This part bolts to a van's sliding door and holds the swivelling roller carriage that carries the door's lower corner. Take the vertical swivel axis as origin, x outboard, y to the right as one looks outboard, and heights from the middle of the swivel bush. The bush has a 15 mm seat for a press fit and an 18 mm collar below; the door bracket's face lies 7.5 mm lower than the bush's middle, and its bolts come up into threads M8 at (30, −25), M6 at (90, −24) and M8 at (116.5, −24).

The carriage wraps round the bush with flat faces 6.3 mm above and below the middle, and a web 22.5 mm wide whose inner face is 17 mm from the axis, with a rivet head standing 1.5 mm in from it. From pointing along −x it must turn 70° toward +y and 20° toward −y, then meet a solid stop. The rail pushes up with 300 N, at times 450 N, at (−35, 0), a point that swings round with the carriage, amid road salt; 50,000 are needed a year.

The load sits 65 mm from the first bolt, so the arm is a cantilever with 450 × 65 = 29,250 Nmm at worst. On a plain 26 mm tail of 5 mm plate that gives 270 MPa in bending. Twist adds to that, and the two together are worst with the carriage turned about 40° toward +y, where they reach about 313 MPa, under the 355 MPa yield of S355; 4 mm plate would give 422 MPa in bending alone.

At this volume a progressive die pays. It wants one thickness, so the height difference becomes a 5 mm step, bent at 45° with 5 mm inside radii. The step starts 10 mm from the axis, just clear of the bush's 18 mm collar.

The nose has a 13 mm radius round the axis, leaving 4 mm to the web and 2.5 mm to the rivet head. A lobe beside it stops the carriage at 84°, and the nose's flank stops it at 24.7° the other way, so no stop has to be added. The bush's seat is reamed, with a 0.4 mm lead-in below. The threads are tapped and countersunk from the bracket's side. Zinc plating guards against salt.

The part in CadQuery (millimetres):

```python
"""Arm. Its origin is the brief's, but +z points down in the van, so x and y are as seen from below."""

from math import radians, sin, tan
import cadquery as cq

ARM_T = 5
PIVOT_HEIGHT = 40  # above the arm's long edge
NOSE_R, NOSE_LEAN = 13, 8
TAIL_W, TAIL_END, TAIL_R = 26, 126, 10
TAIL_TOP = TAIL_W - PIVOT_HEIGHT
NOSE_CORNER = (cq.Location((0, 0, 0), (0, 0, 1), NOSE_LEAN) * cq.Location((-NOSE_R, NOSE_R, 0))).toTuple()[0]
ARM_FRONT = [  # corners: x, y, radius
    (50, TAIL_TOP, 18), (26.5, 9.5, 10),  # neck
    (19, 11.5, 6), (11, 20, 3.5), (5, 13.8, 3),  # stop lobe
    (NOSE_CORNER[0], NOSE_CORNER[1], NOSE_R),
    (-10, -22.5, 6), (5.5, -PIVOT_HEIGHT, 6),  # heel
]
ARM_TIP = [(109, -PIVOT_HEIGHT, 35), (TAIL_END, -30, TAIL_R), (TAIL_END, TAIL_TOP, TAIL_R)]
STEP_AT, STEP_WAY = 10, -46  # the step begins so far from the pivot, in this direction
STEP_H, STEP_ANGLE = 5, 45
STEP_R = 5  # the least radius that this plate bears
MOUNTS = [(30, -25, 8), (90, -24, 6), (116.5, -24, 8)]  # x, y, ISO coarse thread for the door bracket
COUNTERSINK = 1.2  # times the thread
BUSH_SEAT, LEAD_IN = 15, 0.4


def outline(workplane, corners):
    """A plate's outline on the workplane, from its corners (x, y, radius)."""
    points = [cq.Vector(x, y, 0) for x, y, _ in corners]
    for i, (_, _, radius) in enumerate(corners):
        corner = points[i]
        back = (points[i - 1] - corner).normalized()
        ahead = (points[(i + 1) % len(points)] - corner).normalized()
        half = back.getAngle(ahead) / 2
        start = corner + back * (radius / tan(half))
        end = corner + ahead * (radius / tan(half))
        middle = corner + (back + ahead).normalized() * (radius / sin(half) - radius)

        if i == 0:
            workplane = workplane.moveTo(start.x, start.y)
        else:
            workplane = workplane.lineTo(start.x, start.y)
        if radius > 0:
            workplane = workplane.threePointArc((middle.x, middle.y), (end.x, end.y))
    return workplane.close()


def step_section(workplane, start, height, angle, radius, thickness, length=150):
    """A plate seen from its edge: it lies on y = 0 up to x = start, and then steps up."""
    outer, half = radius + thickness, tan(radians(angle / 2))
    run = height / tan(radians(angle))
    under, over = start + outer * half, start + radius * half
    return outline(workplane, [
        (-length, 0, 0), (under, 0, outer), (under + run, height, radius), (length, height, 0),
        (length, height + thickness, 0), (over + run, height + thickness, outer),
        (over, thickness, radius), (-length, thickness, 0)])


stepped_plate = step_section(
    cq.Workplane("XZ").transformed(rotate=(0, STEP_WAY, 0), offset=(0, -ARM_T / 2, 0)),
    STEP_AT, STEP_H, STEP_ANGLE, STEP_R, ARM_T,
).extrude(TAIL_END, both=True)

arm = (
    outline(cq.Workplane("XY"), ARM_FRONT + ARM_TIP)
    .extrude(ARM_T + STEP_H, both=True)
    .intersect(stepped_plate)
    .copyWorkplane(cq.Workplane("XY", origin=(0, 0, ARM_T / 2)))
    .pushPoints([(0, 0)])
    .cskHole(BUSH_SEAT, BUSH_SEAT + 2 * LEAD_IN, 90)
)
for x, y, thread in MOUNTS:
    arm = (
        arm.copyWorkplane(cq.Workplane("XY", origin=(0, 0, ARM_T / 2 + STEP_H)))
        .pushPoints([(x, y)])
        .cskHole(thread, COUNTERSINK * thread, 90)
    )

result = arm
```
